The wrist joints of a robot arm need a housing for their motor, closed at the back but for the shaft. Datum: the joint housing's rear face and axis; distances run backward.

- The joint housing has a 60 mm bore, free for 1.8 mm up to some screw heads, and three M3 threads on a 65.5 mm circle, at 30, 150 and 270°. It is 71 mm across, which is also the room at this face.
- Stator: 50 mm across, 8 long, from 3.5 to 11.5. Its windings stand out 4 mm at each end. It gives 0.5 N m at peak, and its leads must get out sideways at 240°.
- Rear rotor bearing: 26 mm across, 5 wide, from 16.5. It must be able to shift a little along the axis.
- The shaft goes out through the back. A 22 mm washer turns with it from 21.8 to 23 mm, and the brake's star, wider than the bearing, from 23 mm.
- Behind, at 20 mm, brake and board holder need a flat face with six M3 threads at radius 22.5, at 25, 66, 133, 154, 206 and 227°. The board holder has a 31 mm bore, 2 deep, to be centred.
- 60 a year.

The rotor turns in a narrow air gap, so stator and bearing must share the joint's axis. I turn the front spigot (59.96 mm), the stator bore (50.05 mm) and the bearing seat in one chucking; no second clamping can set them off.

The can is 6061-T6, light and a good path for the motor's heat. Its wall is 3 mm. The stator is bonded in against a 0.7 mm step at 11.5, and beyond it the space for the windings goes on to 16.5.

The bearing seat leaves 0.35 mm before its lip, so heat can lengthen the shaft without loading the bearings.

The floor is 3.5 mm thick, enough for seven turns of M3. A boss 30.96 mm across stands 2.5 mm proud of it. It encloses the bearing and also centres the board holder, so one feature does both.

A 3 mm flange takes the three screws. The leads leave through a 5 mm side hole level with the rear windings.

The part in CadQuery (millimetres):

```python
"""Small motor can."""

import math
import cadquery as cq

CAN_FLOOR, CAN_FLANGE = 3.5, 3
ROTOR_BEARING = (17, 26, 5)
BRAKE_ANGLE = 180
BRAKE_SCREWS = (-26, 26)
CAN_BOSS = 31
POST_R = 22.5
POST_ANGLES = (25, 133, 227)
CLAMP_SCREW = 66
LEAD_ANGLE, LEAD_HOLE, LEAD_Z = 240, 5, 3  # where the motor's leads leave the can, above its floor
SLIP = 0.04
FLOAT = 0.35
BODY, SPLINE_D, CAN_PCD = 71, 60, 65.5
STATOR, STACK, COIL = 50, 8, 4
SCREW = 3
CLEAR = {2: 2.4, 3: 3.4, 4: 4.5, 5: 5.5, 6: 6.6, 8: 9, 10: 11}


def polar(radius, angle, z=0):
    return (radius * math.cos(math.radians(angle)), radius * math.sin(math.radians(angle)), z)


def chamfered(points):
    """A closed outline; a third number on a corner is its chamfer."""
    out = []
    for before, corner, after in zip(points[-1:] + points, points, points[1:] + points[:1]):
        for other in (before, after) if len(corner) > 2 else ():
            t = corner[2] / math.dist(corner[:2], other[:2])
            out.append((corner[0] + (other[0] - corner[0]) * t, corner[1] + (other[1] - corner[1]) * t))
        out += [corner] * (len(corner) == 2)
    return out


# From the joint housing's rear face, with z forward: distances backward are negative here.
bore, spigot, seat, outside = (STATOR + 0.05) / 2, (SPLINE_D - SLIP) / 2, ROTOR_BEARING[1] / 2, STATOR / 2 + 3
shoulder = 0.5 - COIL - STACK
floor = shoulder - COIL - 1
lip, boss = floor - ROTOR_BEARING[2] - FLOAT, (CAN_BOSS - SLIP) / 2

profile = [
    (seat - 1.5, floor - 6),
    (boss, floor - 6, 0.3),
    (boss, floor - CAN_FLOOR),
    (outside, floor - CAN_FLOOR, 1),
    (outside, -CAN_FLANGE),
    (BODY / 2, -CAN_FLANGE),
    (BODY / 2, 0),
    (spigot, 0),
    (spigot, 1.5, 0.3),
    (bore, 1.5, 0.5),
    (bore, shoulder),
    (bore - 0.7, shoulder),
    (bore - 0.7, floor),
    (seat, floor, 0.3),
    (seat, lip),
    (seat - 1.5, lip),
]
can = cq.Workplane("XZ").polyline(chamfered(profile)).close().revolve(360, (0, 0, 0), (0, 1, 0))

flange_holes = (
    cq.Workplane("XY")
    .polarArray(CAN_PCD / 2, 30, 360, 3)
    .circle(CLEAR[SCREW] / 2)
    .extrude(-CAN_FLANGE - 1)
)

lead_plane = cq.Plane(
    origin=polar(outside, LEAD_ANGLE, floor + LEAD_Z),
    xDir=(0, 0, 1),
    normal=polar(-1, LEAD_ANGLE),
)
lead_hole = cq.Workplane(lead_plane).circle(LEAD_HOLE / 2).extrude(5)

# threads at their major diameter
screw_angles = (*POST_ANGLES, CLAMP_SCREW, *(BRAKE_ANGLE + b for b in BRAKE_SCREWS))
floor_holes = (
    cq.Workplane("XY", origin=(0, 0, floor - CAN_FLOOR))
    .pushPoints([polar(POST_R, a)[:2] for a in screw_angles])
    .circle(SCREW / 2)
    .extrude(CAN_FLOOR + 1)
)

result = can.cut(flange_holes).cut(lead_hole).cut(floor_holes)
```
